- The outer band of an empty-looking sleeve on a robot chef's jacket: it runs over the shoulder and down the outside, between two flat side pieces.
- Datum: outer face of the jacket's side; x outward, z up from the torso's foot.
- Under it: a steel stub 100 mm deep, reaching x 26, from z 240 to 519. The band must hide it and hang free of it.
- The jacket has an armhole 108 mm wide with its top at z 523. A 10 mm seam allowance turns outward from it into the sleeve.
- The two side pieces have seam allowances that turn in under the band's long edges.
- Seen by guests; washed often with the jacket. 300 a year.

The neighbours already bring the seam allowances, so the band can be a plain strip cut at its finished width and stitched flat on top of them. Only one layer is folded at each seam.

A strip cut like that has four raw edges, though, and woven polyester-cotton frays in the wash. So the strip is overlocked all round before it is sewn on, about 5 mm wide in white thread, with the machine's knife off so that it keeps its finished size.

It is polyester-cotton, about 1 mm thick, cut flat: 110 mm wide and about 340 mm long. The width leaves room for the side pieces and about 4 mm beside the stub.

Sewn on, the strip starts at the jacket at z 524, rounds the shoulder, and stands about 43 mm out at its fullest. It draws in to about 30 mm at mid-height and flares again to 42 mm at the hem. That line reads as a hanging sleeve, yet the inside of the cloth stays clear of the stub's 26 mm.

The hem is at z 215, 25 mm below the stub, so guests in front don't see steel.

The part in build123d (millimetres):

```python
"""Left sleeve. The band that runs over the stub and down its outside, between two flat sides."""

import math
from build123d import *

CLOTH = 1
LEFT_SLEEVE_LINE, LEFT_SLEEVE_RADII, LEFT_SLEEVE_D = [(42, 215), (28, 325), (44, 485), (30, 524), (CLOTH, 524)], [300, 80, 14], 110


def rounded_path(points, radii):
    """Lines through the points, with a tangent arc at each inner one."""
    edges, here = [], Vector(points[0])
    for before, at, after, radius in zip(points, points[1:], points[2:], radii):
        come, go = (Vector(at) - Vector(before)).normalized(), (Vector(after) - Vector(at)).normalized()
        back = radius * math.tan(math.acos(come.dot(go)) / 2)
        start, end = Vector(at) - come * back, Vector(at) + go * back
        edges += [Edge.make_line(here, start), Edge.make_tangent_arc(start, come, end)]
        here = end
    return edges + [Edge.make_line(here, points[-1])]


def folded(points, t, radii, plane):
    """The section of the bent strip: one face runs through the points, the cloth lies to its left, and radii are inside ones."""
    points = [Vector(p) for p in points]
    lefts = [Vector(a.Y - b.Y, b.X - a.X).normalized() for a, b in zip(points, points[1:])]
    other = [points[0] + lefts[0] * t, *(p + (a + b) * (t / (1 + a.dot(b))) for p, a, b in zip(points[1:], lefts, lefts[1:])), points[-1] + lefts[-1] * t]
    turns_left = [a.cross(b).Z > 0 for a, b in zip(lefts, lefts[1:])]
    near = rounded_path(points, [r + t * left for r, left in zip(radii, turns_left)])
    far = rounded_path(other, [r + t * (not left) for r, left in zip(radii, turns_left)])
    return plane * Face(Wire([*near, Edge.make_line(points[-1], other[-1]), *far, Edge.make_line(other[0], points[0])]))


# Cut at its finished size, and overlocked all round before it is sewn on; the thread is not drawn.
with BuildPart() as part:
    extrude(folded(LEFT_SLEEVE_LINE, CLOTH, LEFT_SLEEVE_RADII, Plane.XZ), LEFT_SLEEVE_D / 2, both=True)

result = part.part
```
